This hand-turned ring clamps a pump cylinder into its valve block and holds two grip shells closed. The datum is the top face of the cylinder's foot.

- Cylinder foot: 29 mm diameter. A 20.4 mm tube rises from it through the ring.
- Block: male thread M36 x 1.5, from 0.5 to 8 mm below the datum. Under it a 33.8 mm neck runs down to a 38 mm shoulder 10.5 below.
- Shells: 53 mm outside up to 4.5 below. From there a rim 48.2 mm outside and 44.2 inside rises to 1.5 below. Their deck has a 40.6 mm hole.
- Pump sleeve above: foot 35.8 mm diameter, parked 4 mm above the datum; calibration can lower it by 1.5 mm.
- Clamping force 250 N, to seal the cylinder; 40 N more when the pump is pulled hard.
- Wet gloves, acid vapour, 15 to 40 °C.
- 3,000 a year.

The ring does its clamping in the middle and its gripping at the edge, so I make it a threaded hub and a skirt joined by a web. Moulded polypropylene suits the vapour, and an unscrewing core forms the M36 x 1.5 thread.

The ceiling bears on the cylinder's foot round a 20.8 mm hole. It is 2.5 mm thick. At the foot's edge, 290 N shears π x 29 x 2.5 = 228 mm², about 1.3 MPa. Bending is harder on it. The foot's edge lies (36 - 29) / 2 = 3.5 mm inside the hub's bore, so each millimetre round that bore takes 290 x 3.5 / (π x 36) = 9 N·mm, and 6 x 9 / 2.5² is about 8.6 MPa. Polypropylene yields at about 30 MPa, so the ceiling holds, but it creeps under the standing load and the ring must be nipped up by hand before use. The ceiling's top is exactly as low as the sleeve can come, so the ring is dished there and rises again outside 38 mm diameter.

The hub is about 40 mm outside and reaches down through the shells' deck. The skirt is 53 mm outside, flush with the grip. Its 48.6 mm bore surrounds the shells' rim with 0.2 mm to spare and stops them spreading.

The edge has 118 fine flutes for a wet glove, with one plain land 8 degrees wide and 0.2 mm proud in the place of two more. The outside tapers 1 degree a side for draft.

The part in build123d (millimetres):

```python
"""Safety ring. z = 0 is the skirt's lower edge, 4 mm below the top face of the cylinder's foot."""

from math import radians, tan
from build123d import *

DRAFT = 1
SLOPE = tan(radians(DRAFT))
LOCK_D = 36
FOOT_Z = 34
RING_HUB_D = 40
FOOT_H = 17
JACKET_D = 20.4
RING_D, RING_Z, RING_H, RING_DISH, RING_SPIGOT, RING_FLUTES, RING_MARK = 53, 47, 8.5, 2, 5.5, 120, -63


def section(points, plane=Plane.XZ):
    """A flat face through the points."""
    return plane * Face(Wire.make_polygon(points))


def spin(points, mode=Mode.ADD):
    """Revolves a closed contour of (diameter, height) about Z."""
    revolve(section([(d / 2, z) for d, z in points]), Axis.Z, mode=mode)


def flutes(count, d, foot, top):
    """Round grooves about Z whose floors run from foot to top, each (diameter, height)."""
    a, b = (Vector((across + d) / 2, 0, z) for across, z in (foot, top))
    groove = Solid.make_cylinder(d / 2, (b - a).length, Plane(a, z_dir=b - a))
    with PolarLocations(0, count, 180 / count):
        add(groove, mode=Mode.SUBTRACT)


def sector(r0, r1, a0, a1):
    """A part of a ring about Z, between two angles."""
    arcs = [Edge.make_circle(r, start_angle=a0, end_angle=a1) for r in (r0, r1)]
    return Face(Wire([*arcs, *(Edge.make_line(arcs[0] @ t, arcs[1] @ t) for t in (0, 1))]))


RING_CEILING = FOOT_Z + FOOT_H - RING_Z

hole, top_d, dish = JACKET_D + 0.4, RING_D - 2 * SLOPE * RING_H, RING_H - RING_DISH
with BuildPart() as p:
    spin([(LOCK_D, -RING_SPIGOT), (RING_HUB_D - 0.2, -RING_SPIGOT), (RING_HUB_D + 0.2, dish - 1.7), (RING_D - 4.7, RING_H - 2.4), (RING_D - 4.4, 0), (RING_D, 0),
          (top_d, RING_H - 0.6), (top_d - 1.2, RING_H), (45, RING_H), (38, dish), (hole, dish), (hole, RING_CEILING), (LOCK_D, RING_CEILING)])
    flutes(RING_FLUTES, 1, (RING_D - 0.4, -1), (top_d - 0.5, RING_H + 1))
    extrude(sector(RING_D / 2 - 1, RING_D / 2 + 0.2, RING_MARK - 4, RING_MARK + 4), RING_H - 0.6, dir=(0, 0, 1), taper=DRAFT)  # a plain land among the flutes

result = p.part
```
